On the fixed shaft of a robot arm's shoulder, two equal nuts on an M30 × 1.5 thread set a pair of ball bearings: the first draws out their play, the second locks it. The first bears on an inner ring 30 mm in the bore and 38 mm over its land, next to a seal that it must not touch, and 11 mm of shaft is left for both. Cables leave the shaft's 21 mm bore just beyond, the joint carries up to 200 N along its axis besides the clamping, and it is reset with hand tools; 120 nuts a year.

Two nuts have to share 11 mm of shaft, so each is 5 mm high, slimmer than a standard ring nut. That leaves 1 mm of shaft beyond them. The thread still has more than three turns of 1.5 mm pitch in each nut, ample for clamping and a 200 N load.

The outside is 38 mm, no larger than the inner ring's land. The bearing face is 36 mm across and raised by 0.4 mm, so the nut presses on the ring only and stays off the seal.

A hexagon would need more diameter. Four notches, 4 mm wide and 1.8 mm deep, take a hook spanner instead and leave 2.2 mm of metal over the thread's major diameter. One nut can be held while the other is locked against it.

C45 stands up to repeated setting. The bar is notched first, then turned, tapped and parted off, and the nut is blackened against rust.

The model, in FreeCAD:

```python
"""Shoulder nut."""

import FreeCAD as App
import Part
from FreeCAD import Vector

LEAD_IN = 0.4
RING_NUT = {12: (1, 20, 4, 17), 20: (1, 26, 3.5, 25), 25: (1.5, 33, 4, 28.5), 30: (1.5, 38, 5, 36)}  # pitch, outside, height, bearing face
NOTCH = (4, 1.8, 1.1)  # for a hook spanner: width, depth, corner


def spanner_notches(outside, height):
    width, depth, corner = NOTCH
    notch = Part.makeBox(2 * width, width, height, Vector(outside / 2 - depth, -width / 2, 0))
    upright = [e for e in notch.Edges if e.BoundBox.ZLength > height / 2]
    notch = notch.makeFillet(corner, upright)
    return [notch.rotated(Vector(0, 0, 0), Vector(0, 0, 1), 90 * i) for i in range(4)]


def ring_nut(d):
    """Slimmer than the standard one; it bears on a raised face, and its back is parted off."""
    _, outside, height, face = RING_NUT[d]
    points = [(d / 2, LEAD_IN), (d / 2 + LEAD_IN, 0), (face / 2, 0), (face / 2, LEAD_IN), (outside / 2, LEAD_IN), (outside / 2, height), (d / 2, height)]
    profile = Part.makePolygon([Vector(x, 0, z) for x, z in points + points[:1]])
    nut = Part.Face(profile).revolve(Vector(0, 0, 0), Vector(0, 0, 1), 360)
    return nut.cut(spanner_notches(outside, height))


def make_shoulder_nut():
    """The first draws the play out of both bearings, and the second locks it."""
    return ring_nut(30)


result = make_shoulder_nut()
Part.show(result)
```
